- Shuts the oil-filled gear chamber on the side of a robot's wrist.
- Datum: first gear axis, in the plane of the chamber's rim; x toward the tool.
- Rim outline, 356 × 286 mm: arcs of R123 about (−5, 0), R183 about (45, ±40) and R110 about (118, 0), joined by tangents.
- M6 threads, 11 mm deep: (−109, ±38), (−48, ±103), (45, ±130), (140, ±101), (207, ±38).
- A gasket lies on the rim, 0.8 mm thick when squeezed.
- Two shafts, at x = 0 and 112, end 4 mm below the rim.
- The chamber is filled with oil through this part.
- It is the outermost face on its side of the wrist and may brush hoses or panels.
- IP65; 400 a year.

A flat inside is enough, as the shafts stop below the rim. That allows milling from 6061-T6 plate, with no pattern or core.

- The rim is 14 mm thick. Half of it lies under the screw heads and presses evenly on the gasket; the other half sinks the heads, which end 1 mm below the surface.
- Ten 6.6 mm holes follow the threads, about 12 mm inside the edge.
- The outer edge is rounded to 6 mm, so that a passing hose or panel doesn't catch.
- Inside the ring of screws the cover rises by a broad bevel to a flat middle, 20 mm thick.
- An M12×1.5 thread through the plate takes the oil plug.

CAD program (CadQuery, mm):

```python
"""Wrist cover. Y points out of the chamber; the origin lies on the first gear axis, 126 mm below the cover's underside."""

import math
import cadquery as cq

CLEAR = {3: 3.4, 4: 4.5, 5: 5.5, 6: 6.6, 8: 9, 10: 11, 12: 13.5, 16: 17.5, 20: 22, 24: 26}  # ISO 273 medium


def on_y(y):
    """A workplane that looks along Y."""
    return cq.Workplane(cq.Plane((0, y, 0), (1, 0, 0), (0, 1, 0)))


def polar(r, angle, about=(0, 0)):
    return about[0] + r * math.cos(math.radians(angle)), about[1] + r * math.sin(math.radians(angle))


def lobes(workplane, circles):
    """Tangents and arcs, anticlockwise round circles (x, y, r)."""
    spans = []
    for (x, y, r), (u, v, s) in zip(circles, circles[1:] + circles[:1]):
        out = math.degrees(math.atan2(v - y, u - x) - math.acos((r - s) / math.hypot(u - x, v - y)))
        spans.append((polar(r, out, (x, y)), polar(s, out, (u, v))))
    sketch = workplane.moveTo(*spans[0][0])
    for (_, b), (c, _) in zip(spans, spans[1:] + spans[:1]):
        sketch = sketch.lineTo(*b).tangentArcPoint(c, relative=False)
    return sketch.close()


DISH_RIM = 126
COVER_T = 14
COVER_EDGE = 6
CROWN, CROWN_FOOT, CROWN_TOP = 6, 24, 70  # the cover rises by a broad bevel, between these insets, to a flat middle


def dish_outline(y, inset=0):
    circles = [(x, z, r - inset) for x, z, r in ((-5, 0, 123), (45, 40, 183), (118, 0, 110), (45, -40, 183))]
    return lobes(on_y(y), circles)


COVER_BOLTS = [(x, side * z) for x, z in ((-109, 38), (-48, 103), (45, 130), (140, 101), (207, 38)) for side in (1, -1)]
COVER_PLUG = (58, -58)  # for an M12x1.5 taper plug, DIN 906

crown = cq.Solid.makeLoft(
    [
        dish_outline(DISH_RIM + COVER_T, CROWN_FOOT).val(),
        dish_outline(DISH_RIM + COVER_T + CROWN, CROWN_TOP).val(),
    ],
    True,
)

cover = (
    dish_outline(DISH_RIM)
    .extrude(COVER_T)
    .faces(">Y")
    .edges()
    .fillet(COVER_EDGE)
    .union(cq.Workplane(obj=crown))
)

result = (
    cover
    .copyWorkplane(on_y(DISH_RIM + COVER_T))
    .pushPoints(COVER_BOLTS)
    .cboreHole(CLEAR[6], 11, 7)
    .copyWorkplane(on_y(DISH_RIM + COVER_T + CROWN))
    .pushPoints([COVER_PLUG])
    .hole(12)
)
```
